A blade server's handle slides 20 mm and must be held both shut and drawn out, with at most 1 mm of play, until a finger presses this piece with 3 to 15 N. It rides in the handle on an upright 2 mm pin at x −88.6, y −16 and may turn by 5° (mm from the housing's lower front edge at mid-width; x right, y back, z up; handle shut). The handle's tunnel spans x −92.4 to −86 and z 2.5 to 8.1, rising to 11.3 in front of y −24; its inner wall ends at y −33. Behind the handle the piece passes an opening in the housing's front, from x −91.95 to −85.8, y −9 to −5.9 and z 2.4 to 8.2. On the housing stands a steel tab from x −87.4 to −86.4, y 0 to 10, up to z 8. A moving steel strip passes above, with its lower edge at z 8.6. As the blade enters its bay, a steel trigger in the housing must also push the drawn-out piece off the tab: its tip, at z 3.9 to 5.4, rests at x −86.25, y −4.4 to −3.2, and moves 1.8 mm to the left. A 4 mm spring at y −28, z 7.2 pushes with 8.7 N from the tunnel's inner wall and needs 5 mm of length. Allow 200 N on the catch against a pull on the shut handle and 100 N against a push on the open one; 50,000 a year.

One small rocker does both jobs: a finger pad in front of the pin and a catch behind it. I cast it in zinc and paint it, since the pad is visible; a slide in the die forms the 4.4 mm spring pocket.

The catch is a land from y 10.4 to 19.6. With the handle shut it lies behind the tab, and with the handle out it lies in front, with 0.4 and 0.6 mm of play. On the shut handle, 200 N over 1 x 5 mm gives 40 MPa. Turning by 5° moves the land's front edge by 2.3 mm, twice the 1.1 mm it must clear. On the open handle the trigger pushes the land 1.7 mm aside, which is enough too. The arm's top at z 7.8 passes under the strip and through the front opening, where the fully turned arm keeps 0.1 mm at its outer side.

The finger needs 8.7 × 12 / 16 = 6.5 N to start it. One trade-off: the catch relies on friction, helped by the spring: about 0.07 against a pull on the shut handle, 0.1 against a push on the open one.

The part in CadQuery (millimetres):

```python
"""Release latch. The release button and, behind its pivot, a land that lies before or behind the chassis' catch tab."""

from math import radians, sin
import cadquery as cq

DRAFT = 1
STROKE = 20
LATCH_PIVOT, LATCH_SWING, CATCH_X, CATCH_L, CATCH_PLAY = (-88.6, -16), 5, -87.4, 10, 0.4
TUNNEL_X, TUNNEL_Z, LATCH_SPRING_X, LATCH_SPRING_AT, LATCH_POCKET = (-92.4, -86), (2.5, 8.1, 11.3), -91, (-28, 7.2), 4.4
PIN_D = 2

(x0, x1), (floor, low, high) = TUNNEL_X, TUNNEL_Z
edge, start, end, inner = CATCH_X + 1.1, CATCH_L + CATCH_PLAY, STROKE - CATCH_PLAY, x1 - 17 * sin(radians(LATCH_SWING))

arm = [(x0 + 0.1, -27), (inner, -27), (edge - 0.1, -17.5), (edge - 0.1, -14), (edge - 1.9, -5), (edge - 1.9, -1), (CATCH_X - 0.1, 3), (CATCH_X - 0.1, start),
       (edge, start), (edge, end - 0.3), (edge - 2.3, end), (-89.55, start), (-90.65, -2), (-91, -7), (-91, -16)]
button = [(x0 + 0.1, -35.5), (inner, -38.5), (inner, -24.5), (x0 + 0.1, -24.5)]

base = cq.Workplane("XY", origin=(0, 0, floor + 0.3))
latch = base.polyline(arm).close().extrude(low - floor - 0.6, taper=DRAFT)
latch = latch.union(
    cq.Workplane("XY", origin=(0, 0, floor + 0.3)).polyline(button).close().extrude(high - floor - 0.7, taper=DRAFT)
)

pivot_hole = cq.Workplane("XY", origin=(*LATCH_PIVOT, 0)).circle(PIN_D / 2 + 0.05).extrude(low)
spring_pocket = (
    cq.Workplane("YZ", origin=(LATCH_SPRING_X, *LATCH_SPRING_AT))
    .circle(LATCH_POCKET / 2)
    .extrude(x1 - LATCH_SPRING_X)
)

result = latch.cut(pivot_hole).cut(spring_pocket)
```
